- Job: the running surface in one bay of a pallet changer, between frame and floor level. Hand pallet trucks bring in 1200 kg over it.
- Datum: front left corner on the concrete. X runs right and Y to the rear.
- Frame: a side beam's face at x 1215, and a cross beam's face at y 1405. The plate must not depend on them for support.
- A guide strip, 10 wide and 1250 long, is welded on top from x 18 to 28 and y 120 to 1370. Pallets rub along it.
- Held to the floor by countersunk concrete screws of 7.5 mm, with heads of 12.
- Front step: 2 mm at most. Top: no more than 6 above the floor.
- 40 a year, in a dry hall.

The concrete carries the wheels, so the plate needs only enough thickness for its screws. A 90 degree countersink from 12 down to 8 mm is 2 mm deep. A 3 mm sheet keeps 1 mm under it and stays well below the 6 mm limit. Plain S235 is enough.

The sheet is laser-cut to 1215 x 1405 and fills the bay up to both beams. Its front right corner is cut off over 55 x 140. A 3 mm edge would exceed the permitted step, so the first 115 mm are milled to a ramp that begins at 1 mm.

Ten screws hold it: four in a row at y 145, just behind the ramp where wheels arrive, and three more along each side. The left ones are at x 75, clear of the guide strip. All heads lie flush, so wheels and pallets pass over them. The plate is powder-coated.

The model, in OpenSCAD:

```openscad
// Floor plate.

$fn = 96;
eps = 0.01;

function row(first, pitch, count) = [for (k = [0 : count - 1]) first + k * pitch];

function grid(xs, ys) = [for (y = ys, x = xs) [x, y]];

BASE = 80;
RIGHT_X = 1205;
CROSS_Y = 1255;
FLOOR_LEFT = -50;
FLOOR_FRONT = -190;
FLOOR_T = 3;
FLOOR_CORNER = [55, 140];
FLOOR_LIP = 1;
FLOOR_RAMP = 115;
FLOOR_HOLE = 8;  // for countersunk concrete screws of 7.5
FLOOR_SINK = 12;
FLOOR_W = RIGHT_X - BASE / 2 - FLOOR_LEFT;
FLOOR_L = CROSS_Y - BASE / 2 - FLOOR_FRONT;
FLOOR_SCREWS = concat(
    grid(row(75, 370, 4), [145]),
    grid([75, FLOOR_W - 30], row(545, 400, 3))
);  // it lies loose, and is screwed to the floor on site

module plate() {
    dx = FLOOR_CORNER[0];
    dy = FLOOR_CORNER[1];
    linear_extrude(FLOOR_T)
        polygon([[0, 0], [FLOOR_W - dx, 0], [FLOOR_W, dy], [FLOOR_W, FLOOR_L], [0, FLOOR_L]]);
}

// lead-in for the pallet truck
module lead_in() {
    slope = (FLOOR_T - FLOOR_LIP) / FLOOR_RAMP;
    translate([-eps, 0, 0])
        rotate([90, 0, 90])
            linear_extrude(FLOOR_W + 2 * eps)
                polygon([
                    [-eps, FLOOR_LIP - eps * slope],
                    [FLOOR_RAMP + eps / slope, FLOOR_T + eps],
                    [-eps, FLOOR_T + eps]
                ]);
}

// 90 degree countersink, its rim at z = FLOOR_T
module screw_hole() {
    sink_depth = (FLOOR_SINK - FLOOR_HOLE) / 2;
    translate([0, 0, -eps])
        cylinder(h = FLOOR_T + 2 * eps, d = FLOOR_HOLE);
    translate([0, 0, FLOOR_T - sink_depth])
        cylinder(h = sink_depth + eps, r1 = FLOOR_HOLE / 2, r2 = FLOOR_SINK / 2 + eps);
}

difference() {
    plate();
    lead_in();
    for (p = FLOOR_SCREWS)
        translate(p) screw_hole();
}
```
